- Holds 384 separate liquid samples, 100 microlitres each with 2 mm of headroom, read by their light from above.
- Datum: centre of the footprint, at bench level.
- Nest: footprint 127.76 x 85.48 mm ±0.25; flange 2.41 mm high.
- Pipettes: 24 x 16 wells at 4.5 mm pitch, centred; A1 at x -51.75, y +33.75.
- Film: one flat plane at z 14.35.
- Plate below: enters from underneath, 123.5 x 81.2 mm at its top; its wells must not be touched.
- Lid: 0.4 mm larger overall than the top, reaching down to z 7.85.
- Underside of wells at z 1 or higher.
- Loads: 40 N on top, 15 N gripping the sides, 1.5 kN spread over the wells in a centrifuge, carried at the rim.
- -20 to 50 °C; water, dilute bleach, brief ethanol.
- At most 75 g; 500,000 a year.

The pitch decides the wells. Sharing 0.85 mm walls leaves a 3.65 mm square mouth; at 11.5 mm deep it holds 135 microlitres, where a round one would hold about 107 and lose the headroom.

I mould it in white polystyrene: low shrinkage holds the footprint, and white walls send light upward. At 500,000 a year a 384-pin mould pays. Each well tapers 1 degree a side to leave its pin.

The well floor hangs at z 1.65, so load goes out through ribs and a 1.2 mm deck and skirt. A cored channel between skirt and wells keeps the mass to 64 g, and 26 ribs bridge it in line with well walls. Inside the flange, a step at z 1.21 lands on the plate below and holds the floor 0.44 mm above its wells.

The skirt's 1 degree draft widens it 0.23 mm under the lid, within the 0.4 mm. The gate's drilled dimple sits under the central wall crossing, where it thins no well floor.

The part in CadQuery (millimetres):

```python
"""Plate."""

from math import radians, sqrt, tan

import cadquery as cq

LENGTH, WIDTH, CORNER_R = 127.76, 85.48, 3.18  # ANSI/SLAS 1 footprint
FLANGE_H = 2.41  # ANSI/SLAS 3, short flange with interruptions
RAISED_L, RAISED_H = 22, 6.1  # the interruption midway along each long side
HEIGHT = 14.35  # ANSI/SLAS 2
DECK_L, DECK_W = 123.5, 81.2
CHAMFER = 7  # two, marking the end with wells A1 and P1
SKIRT_R, EDGE_R = 0.8, 0.3
DRAFT = 1
WALL = 1.2  # deck, skirt, flange and well floors
COLUMNS, ROWS, PITCH = 24, 16, 4.5  # ANSI/SLAS 4: centred, so A1 lies 12.13 and 8.99 from the edges
MOUTH, WELL_R = 3.65, 0.4
WELL_DEPTH, WELL_TAPER = 11.5, 1  # 135 microlitres brim-full
MARK_R, MARK_DEPTH, MARK_DRAFT = 1.2, 0.2, 10  # ANSI/SLAS 4: a sunk arrowhead marks well A1
RIB_PITCH, SIDE_RIBS = 2 * PITCH, 11  # on each long side, in line with the well walls
LEFT_RIBS, RIGHT_RIBS = 4 * PITCH, 8 * PITCH  # between the two ribs at each end
RIB_T, RIB_DRAFT = 0.9, 0.5  # 0.7 at the lower edge
ROOT_R, STEP_R = 0.5, 0.3
RAMP = 15  # degrees at which the ribs' edges rise from the step to the well block
LEAD_IN = 0.5  # round the mouth of the stacking recess
DIMPLE_D, DIMPLE_ANGLE = 2.5, 118  # the gate's scar, sunk under the middle crossing of the well walls
CEILING_Z = HEIGHT - WALL
STEP_Z = FLANGE_H - WALL  # the step and the ribs rest on the plate below
BLOCK_Z = CEILING_Z - WELL_DEPTH  # the well block hangs clear of it
BLOCK_L = (COLUMNS - 1) * PITCH + MOUTH + 2 * WALL
BLOCK_W = (ROWS - 1) * PITCH + MOUTH + 2 * WALL
A1_X, A1_Y = -(COLUMNS - 1) * PITCH / 2, (ROWS - 1) * PITCH / 2


def hanging(outline, top, depth, taper):
    """A body that hangs from its outline at height top, narrowing downward."""
    plane = cq.Plane(origin=(0, 0, top), xDir=(1, 0, 0), normal=(0, 0, -1))
    return cq.Workplane(plane).placeSketch(outline).extrude(depth, taper=taper)


def rounded(length, width, radius):
    """A rectangle with rounded corners."""
    return cq.Sketch().rect(length, width).vertices().fillet(radius)


def deck_body(top, inset=0):
    """The deck and skirt up to height top or, with an inset, the inside of the skirt."""
    flare = top * tan(radians(DRAFT))  # the outline is drawn at the foot, where it is widest
    growth = flare - inset
    outline = (
        cq.Sketch()
        .rect(DECK_L + 2 * growth, DECK_W + 2 * growth)
        .vertices("<X")
        .chamfer(CHAMFER + growth * (2 - sqrt(2)))
        .reset()
        .vertices()
        .fillet(SKIRT_R + flare)
    )
    return cq.Workplane("XY").placeSketch(outline).extrude(top, taper=DRAFT)


def underside():
    """The room under the plate: pockets round the well block and the stacking recess."""
    block = hanging(rounded(BLOCK_L, BLOCK_W, WELL_R + WALL), CEILING_Z, CEILING_Z, WELL_TAPER)

    # Thin bars, of which only the webs across the hollow remain
    side_ribs = hanging(
        cq.Sketch().rarray(RIB_PITCH, RIB_PITCH, SIDE_RIBS, 1).rect(RIB_T, WIDTH),
        CEILING_Z, CEILING_Z, RIB_DRAFT,
    )
    end_ribs = hanging(
        cq.Sketch()
        .push([
            (-BLOCK_L / 2, -LEFT_RIBS / 2),
            (-BLOCK_L / 2, LEFT_RIBS / 2),
            (BLOCK_L / 2, -RIGHT_RIBS / 2),
            (BLOCK_L / 2, RIGHT_RIBS / 2),
        ])
        .rect(LENGTH - BLOCK_L, RIB_T),
        CEILING_Z, CEILING_Z, RIB_DRAFT,
    )

    # Coring of the raised sections, between the three middle ribs
    outer_y, inner_y = WIDTH / 2 - WALL, BLOCK_W / 2 + WALL
    middle_y = (outer_y + inner_y) / 2
    coring = (
        cq.Workplane("XY")
        .pushPoints([(0, -middle_y), (0, middle_y)])
        .rect(2 * RIB_PITCH, outer_y - inner_y)
        .extrude(RAISED_H - WALL, taper=DRAFT)
        .cut(side_ribs)
        .edges("not <Z")
        .filter(lambda edge: abs(edge.Center().y) > DECK_W / 2)
        .fillet(STEP_R)
    )

    # Stacking recess: it takes any SBS plate's top, up to 124.5 x 82.3
    recess = (
        cq.Workplane("XY")
        .placeSketch(rounded(LENGTH - 2 * WALL, WIDTH - 2 * WALL, CORNER_R - WALL))
        .extrude(STEP_Z, taper=DRAFT)
        .faces(">Z")
        .edges()
        .fillet(STEP_R)
    )

    # Clearance under the wells
    rise = BLOCK_Z - STEP_Z
    run = rise / tan(radians(RAMP))
    clearance = (
        cq.Workplane("XY", origin=(0, 0, STEP_Z))
        .placeSketch(rounded(BLOCK_L + 2 * run, BLOCK_W + 2 * run, WELL_R + WALL + run))
        .extrude(rise, taper=90 - RAMP)
    )

    # Inside of the skirt, less the well block and the ribs, with all roots rounded
    return (
        deck_body(CEILING_Z, WALL)
        .cut(block)
        .cut(side_ribs)
        .cut(end_ribs)
        .edges("not <Z")
        .fillet(ROOT_R)
        .union(coring)
        .union(recess)
        .union(clearance)
    )


def raised_section():
    """A bar across the plate, whose ends stand out as the flange's two interruptions."""
    return (
        cq.Workplane("XY")
        .rect(RAISED_L, WIDTH)
        .extrude(RAISED_H, taper=DRAFT)
        .faces(">Z")
        .edges()
        .fillet(EDGE_R)
    )


def well():
    """The room in one well: four tapered panels and a flat floor, with every edge rounded but the mouth's."""
    body = hanging(cq.Sketch().rect(MOUTH, MOUTH), HEIGHT, WELL_DEPTH, WELL_TAPER)
    floor = body.edges("<Z").fillet(WELL_R)
    return body.edges("not #Z").fillet(WELL_R).intersect(floor)  # the radii meet in mitres


def tray():
    """Deck, skirt, flange, ribs and the solid block that takes the wells."""
    # Deck and skirt
    plate = deck_body(HEIGHT).faces(">Z").edges().fillet(EDGE_R)

    # Flange and its raised sections
    flange = (
        cq.Workplane("XY")
        .placeSketch(rounded(LENGTH, WIDTH, CORNER_R))
        .extrude(FLANGE_H, taper=DRAFT)
    )
    plate = (
        plate.union(flange)
        .edges()
        .filter(lambda edge: abs(edge.Center().z - FLANGE_H) < 0.1)
        .fillet(EDGE_R)
        .union(raised_section())
    )

    # Hollow from below, with a lead-in inside the foot
    plate = plate.cut(underside())
    mouth = plate.faces("<Z").val().innerWires()[0]
    plate = plate.newObject(mouth.Edges()).chamfer(LEAD_IN)

    # Mark beside well A1
    arrowhead = (
        cq.Workplane("XY", origin=(A1_X - PITCH - MARK_R, A1_Y, HEIGHT))
        .polygon(3, 2 * MARK_R)
        .extrude(-MARK_DEPTH, taper=MARK_DRAFT)
    )
    return plate.cut(arrowhead)


# Gate dimple
dimple = cq.Solid.makeCone(
    DIMPLE_D / 2, 0, DIMPLE_D / 2 / tan(radians(DIMPLE_ANGLE / 2)), pnt=cq.Vector(0, 0, BLOCK_Z)
)

# Wells
well_room = well().val()
wells = (
    cq.Workplane("XY")
    .rarray(PITCH, PITCH, COLUMNS, ROWS)
    .eachpoint(lambda loc: well_room.moved(loc))
)

result = tray().cut(cq.Workplane(obj=dimple)).cut(wells)
```
